At each end of a gantry's two feet, a bellows that covers the guide rail must be attached. Design the plate between foot and bellows.

Datum is the middle of the bellows' upper edge; x runs outward. The bellows frame is an upside-down U, 220 mm wide, with a border of 35 mm. Its outer leg is 312 mm long, its inner one 113 mm. It has holes for M4 screws at x = ±96, 30 mm down, and at x = 96, 272 mm down.

The foot's end face lies from 48 to 68 mm down, x = −100 to 102, and can be tapped. Fixed parts of the bed pass underneath, from x = −71 to 72, their highest point 71 mm down. The bed's beam has its top 117 mm down and reaches out to x = 61.

The pull is some tens of newtons. Wet, gritty. 800 a year.

The plate is a flat frame, so it is laser-cut from S235, then drilled and tapped, and powder coated. The load is small. The thickness of 4 mm comes from the M4 threads for the bellows, which get one diameter of engagement and need no nuts behind.

The outline follows the bellows frame: 220 mm wide, with legs of 312 and 113 mm, each 35 mm wide. The frame therefore lies on metal all along and leaves no gap for slurry.

Across the top the plate is solid down to 68 mm, the foot's lower edge. This closes the space above the foot and gives room for two M5 screws, 110 mm apart and 58 mm down, in the middle of the foot's 20 mm end face.

Below that the opening is 150 mm wide. It passes the bed's fixed parts with 3 mm or more at the sides and 3 mm above. The short leg ends 4 mm above the beam.

The part in CadQuery (millimetres):

```python
"""Y bellows plate."""

import cadquery as cq

SHEET = 2
STOUT = 4
PLATE = 20
SIDE_TOP = 585
GUIDE_HEIGHT = 40
PAD_T = 10
Y_SEAT = SIDE_TOP + PAD_T
BLOCK_SEAT = (68, 1)  # width and depth of the seat milled under the foot for the guide's blocks
FOOT_Z = Y_SEAT + GUIDE_HEIGHT - BLOCK_SEAT[1]
FRAME_SCREW_IN = 14
Y_FOLDS = (44, 35)
Y_BELLOWS_W, Y_BELLOWS_LEGS, Y_BELLOWS_TOP = 220, (312, 113), 702
CLEARANCE = {3: 3.4, 4: 4.5, 5: 5.5, 6: 6.6, 8: 9, 12: 13.5, 20: 22}


def frame_screws(w, drop):
    x = w / 2 - FRAME_SCREW_IN
    return [(x, -30), (-x, -30), (x, 40 - drop[0])]


Y_PLATE_HOLES = [(s * Y_BELLOWS_W / 4, FOOT_Z + PLATE / 2 - Y_BELLOWS_TOP) for s in (-1, 1)]
Y_PLATE_THREADS = frame_screws(Y_BELLOWS_W, Y_BELLOWS_LEGS)


def make_y_bellows_plate():
    a = Y_BELLOWS_W / 2
    b = a - Y_FOLDS[1]
    right, left = Y_BELLOWS_LEGS
    foot = FOOT_Z - Y_BELLOWS_TOP
    return (
        cq.Workplane("XZ")
        .polyline([(a, -right), (a, 0), (-a, 0), (-a, -left), (-b, -left), (-b, foot), (b, foot), (b, -right)])
        .close()
        .extrude(STOUT / 2, both=True)
        .edges("|Y")
        .fillet(SHEET)
        .faces("<Y")
        .workplane(origin=(0, 0, 0))
        .pushPoints(Y_PLATE_HOLES)
        .hole(CLEARANCE[5])
        .pushPoints(Y_PLATE_THREADS)
        .hole(4)
    )


result = make_y_bellows_plate()
```
